Three of these close on a turning steel bar in a lathe steady rest, 120 degrees apart, and support it. Distances are from the work axis with the fingers closed.
- Slides radially in a channel 14.1 mm wide and 10 mm deep, in a ring that ends at 49 mm.
- A fixed M8 lock bolt stands in the channel at 39 mm and must pass through the finger. Its shoulder is 12 mm long radially, 8.2 mm wide and 6.5 mm high from the head.
- The bolt's 3 mm head squeezes the finger onto the channel floor with 6 kN and must end flush with the channel's mouth.
- An M4 screw on the finger's centre line passes through its outer end into the bolt. A 6.5 mm collar on the screw pushes that end.
- Reaches bars of 3 to 50 mm.
- 300 N end load, 1 m/s rubbing, oiled by hand; may not score steel.
- 9,000 a year.

Brass is softer than the bar and slides on it with a little oil. I use C360 flat drawn to 14 x 7 mm. The width leaves 0.1 mm of play in the channel, and the thickness fills what the bolt head leaves of its depth. Only the slot, point and end hole need cutting.

The slot is 8.5 mm wide, which passes the M8 thread and clears the shoulder. It starts 6.5 mm from the axis, so the finger can move out 26.5 mm and open to a 53 mm bar. The two rails beside it carry 300 / 38.5 = 8 MPa.

Three 120 degree points fill the circle exactly, so the fingers close on the axis. A 1 mm land blunts each tip. The outer end stands 1.5 mm outside the ring, where the collar can reach it. Its hole is 4.8 mm, which gives the M4 screw room to swing with the bolt's play.

The part in OpenSCAD (millimetres):

```openscad
// Finger.

$fn = 96;
eps = 0.01;

CHANNEL_W = 14.1;
SIDE_PLAY = 0.1;
FINGER_L = 50.5;
FINGER_W = CHANNEL_W - SIDE_PLAY;
FINGER_T = 7;
TIP_ANGLE = 120;
TIP_LAND = 1;
SLOT_FROM = 6.5;
SLOT_W = 8.5;  // passes a full M8 thread and clears the lock bolt's shoulder
SLOT_TO = 46;
SCREW_HOLE = 4.8;  // ISO 273 coarse for M4: the screw swings with the lock bolt's play

// The bevels meet at the origin.
module finger_outline() {
    slope = tan(90 - TIP_ANGLE / 2);
    land = TIP_LAND / 2;
    flank = FINGER_W / 2;
    polygon([
        [land * slope, -land],
        [flank * slope, -flank],
        [FINGER_L, -flank],
        [FINGER_L, flank],
        [flank * slope, flank],
        [land * slope, land]
    ]);
}

module slot() {
    hull()
        for (x = [SLOT_FROM + SLOT_W / 2, SLOT_TO - SLOT_W / 2])
            translate([x, 0])
                circle(d = SLOT_W);
}

module finger() {
    difference() {
        linear_extrude(FINGER_T)
            difference() {
                finger_outline();
                slot();
            }
        translate([SLOT_TO - SLOT_W / 2, 0, FINGER_T / 2])
            rotate([0, 90, 0])
                cylinder(d = SCREW_HOLE, h = FINGER_L - SLOT_TO + SLOT_W / 2 + eps);
    }
}

finger();
```
